This holder unites the optical parts of a motor encoder in one head, which slides along +x over a disc already in place. Origin: shaft axis, on the bracket's deck.

- Bracket: pilot 14 mm across, 1.5 high; M2 threads at (0, ±15). The head must shift 0.25 mm each way before clamping.
- Disc: 24 mm across, from z 12 to 13. Its hub is at most 13 mm across.
- At x -10.4: a 3 mm LED (flange 3.8, length 5.2) shining up through a glass slit 4 x 4.6 x 0.5, top at z 11.5. The slit needs exact seating.
- Board: underside at z 14.5. Two 2.2 x 8 thread-forming screws at radius 15, 150 and 210 degrees; 1.4 mm locating holes at radius 15.35, 120 and 240 degrees; LED leads at x -14.1, y ±1.27. The M2 x 20 screws clamp the head through this board; under it, at x -10.4, hangs the light sensor, 4 x 5 x 1.

Free room: radius 17 mm straight behind, 17.5 mm from 20 degrees either side of that, 18.5 mm toward the M2 screws. It works near 75 °C. Yearly: 100,000.

The slit must keep its place in a warm motor, and many small seats are needed in one piece: an injection moulding in PPS-GF40, which is stiff and stable at that heat.

The form is half a cup, open toward +x. Two columns of 5.2 mm stand at the M2 screws; the disc passes between them with about 0.5 mm on each side. Their 2.6 mm holes, and a floor notch of 14.5 mm round the pilot, give the play for alignment.

A hollow tower holds the LED from below and the slit on top. The slit's pocket is 0.2 mm larger than the glass, which is pushed against two datum walls, so the play falls on the other two. Behind the disc, tapered funnels guide the LED's leads up to the board.

Two bosses take the board screws, cored from below to avoid thick plastic. Two 1.2 mm pegs, 3 mm tall, locate the board before the leads enter it.

The model, in build123d:

```python
"""Encoder holder. Half a cup, open toward +x, so that the disc passes between its columns."""

from math import cos, radians, sin, tan
from build123d import *

SHAFT_OUT = 25
FLANGE_T, HOUSING_L, BRACKET_T = 5, 56, 4
MOULD_DRAFT = 0.7
MOULD_FILLET = 0.5
MOULD_PLAY = 0.2  # across a moulded peg, pilot or seat
FACE_Z = SHAFT_OUT
HOUSING_Z = FACE_Z + FLANGE_T
BRACKET_Z = HOUSING_Z + HOUSING_L
SEAL_Z = BRACKET_Z + BRACKET_T
DECK_H = 4.5
DECK_PILOT_D = 14
HOLDER_SCREW_R = 15
DECK_Z = SEAL_Z + DECK_H
DISC_GAP = 0.5
DISC_Z = 106.5
TRACK_R = 10.4
HEAD_PLAY = 0.5
SLIT_SIZE = (4, 4.6, 0.5)
SLIT_SINK = 0.4
HOLDER_D, HOLDER_BORE, HOLDER_H, HOLDER_FLOOR = 32.6, 28.8, 14.5, 1.6
HOLDER_COLUMN_D, HOLDER_HOLE = 5.2, 2 + HEAD_PLAY + 0.1
TOWER_R, TOWER_HOLLOW_R, LED_SEAT_H = 3.1, 2.15, 6.3
LED_LEAD_R = 14.1
LED_PITCH = 2.54
LEAD_GUIDE_R, LEAD_GUIDE_W, LEAD_GUIDE_HOLES = 12.9, 4.8, (1.3, 0.8)
BOARD_SCREW_R = 15
BOARD_SCREW_ANGLES = (150, 210)
BOARD_BOSS_D = 4.7
BOARD_PILOT = 1.8
BOARD_PILOT_L = 7
BOARD_PEG_R, BOARD_PEG_ANGLES, BOARD_PEG_D, BOARD_PEG_H = 15.35, (120, 240), 1.2, 3  # taller than the LED's leads
UP = (Align.CENTER, Align.CENTER, Align.MIN)
DOWN = (Align.CENTER, Align.CENTER, Align.MAX)


def polar(r, angle):
    return r * cos(radians(angle)), r * sin(radians(angle))


def slope(height, angle):
    return height * tan(radians(angle))


def edges_at(part, z):
    return [edge for edge in part.edges() if all(abs((edge @ t).Z - z) < 0.01 for t in (0, 0.5, 1))]


def tower_outline(r, end):
    """Round about the LED, and straight from there out to x = -end."""
    with BuildSketch() as outline:
        with Locations((-TRACK_R, 0)):
            Circle(r)
            Rectangle(end - TRACK_R, 2 * r, align=(Align.MAX, Align.CENTER))
    return outline.sketch


HOLDER_SCREWS = [(0, HOLDER_SCREW_R), (0, -HOLDER_SCREW_R)]
BOARD_SCREWS = [polar(BOARD_SCREW_R, angle) for angle in BOARD_SCREW_ANGLES]
BOARD_PEGS = [polar(BOARD_PEG_R, angle) for angle in BOARD_PEG_ANGLES]
LED_LEADS = [(-LED_LEAD_R, LED_PITCH / 2), (-LED_LEAD_R, -LED_PITCH / 2)]


def holder_underside():
    """What is cored from below: the LED's shaft, the funnels for its leads, the two columns, and the board bosses up to their pilot holes."""
    wide, narrow = LEAD_GUIDE_HOLES
    with BuildPart() as cores:
        extrude(tower_outline(TOWER_HOLLOW_R, LED_LEAD_R + 0.8), LED_SEAT_H, taper=MOULD_DRAFT)
        with Locations(*[(x, y, LED_SEAT_H) for x, y in LED_LEADS]):
            Cone(wide / 2, narrow / 2, HOLDER_H - LED_SEAT_H, align=UP)
        with Locations(*HOLDER_SCREWS):
            Cone(HOLDER_HOLE / 2 + slope(HOLDER_H, MOULD_DRAFT), HOLDER_HOLE / 2, HOLDER_H, align=UP)
        with BuildSketch():
            with Locations(*BOARD_SCREWS):
                Circle(BOARD_PILOT / 2 + 0.45)
        extrude(amount=HOLDER_H - BOARD_PILOT_L, taper=MOULD_DRAFT)
    return cores.part


slit_z, lean = DISC_Z - DECK_Z - DISC_GAP - SLIT_SIZE[2], slope(HOLDER_H, MOULD_DRAFT)
with BuildPart() as holder:
    Cone(HOLDER_D / 2, HOLDER_D / 2 - lean, HOLDER_H, align=UP)
    with Locations((0, 0, HOLDER_FLOOR)):
        Cone(HOLDER_BORE / 2, HOLDER_BORE / 2 + lean, HOLDER_H, align=UP, mode=Mode.SUBTRACT)
    fillet(edges_at(holder, HOLDER_FLOOR), MOULD_FILLET)
    split(bisect_by=Plane.YZ, keep=Keep.BOTTOM)
    for places, d in ((HOLDER_SCREWS, HOLDER_COLUMN_D), (BOARD_SCREWS, BOARD_BOSS_D)):
        with Locations(*places):
            Cone(d / 2, d / 2 - lean, HOLDER_H, align=UP)
    # The LED's tower, and behind the disc the guide that brings its leads up to the board
    extrude(tower_outline(TOWER_R, HOLDER_BORE / 2 + 1.2), slit_z + SLIT_SINK, taper=MOULD_DRAFT)
    with BuildSketch(Plane.XY.offset(slit_z)):
        with Locations((-LEAD_GUIDE_R, 0)):
            Rectangle(HOLDER_BORE / 2 + 1 - LEAD_GUIDE_R, LEAD_GUIDE_W, align=(Align.MAX, Align.CENTER))
    extrude(amount=HOLDER_H - slit_z, taper=MOULD_DRAFT)
    add(holder_underside(), mode=Mode.SUBTRACT)
    # Seats of LED and slit; the glass is pushed against the two datum walls on -x and -y, and its play lies on the other two
    with Locations((-TRACK_R, 0, slit_z)):
        Cone((3 + MOULD_PLAY) / 2, (3 + MOULD_PLAY) / 2 + 0.06, slit_z - LED_SEAT_H, align=DOWN, mode=Mode.SUBTRACT)
        with Locations((MOULD_PLAY / 2, MOULD_PLAY / 2)):
            Box(SLIT_SIZE[0] + MOULD_PLAY, SLIT_SIZE[1] + MOULD_PLAY, SLIT_SIZE[2], align=UP, mode=Mode.SUBTRACT)
    # The notch that stops on the bracket's pilot; pilot holes and pegs for the board
    Cylinder((DECK_PILOT_D + HEAD_PLAY) / 2, HOLDER_FLOOR, align=UP, mode=Mode.SUBTRACT)
    with Locations(*[(x, y, HOLDER_H) for x, y in BOARD_SCREWS]):
        Cone(BOARD_PILOT / 2 - slope(BOARD_PILOT_L, MOULD_DRAFT), BOARD_PILOT / 2, BOARD_PILOT_L, align=DOWN, mode=Mode.SUBTRACT)
    with Locations(*[(x, y, HOLDER_H) for x, y in BOARD_PEGS]):
        Cone(BOARD_PEG_D / 2, BOARD_PEG_D / 2 - 0.15, BOARD_PEG_H, align=UP)

result = holder.part
```
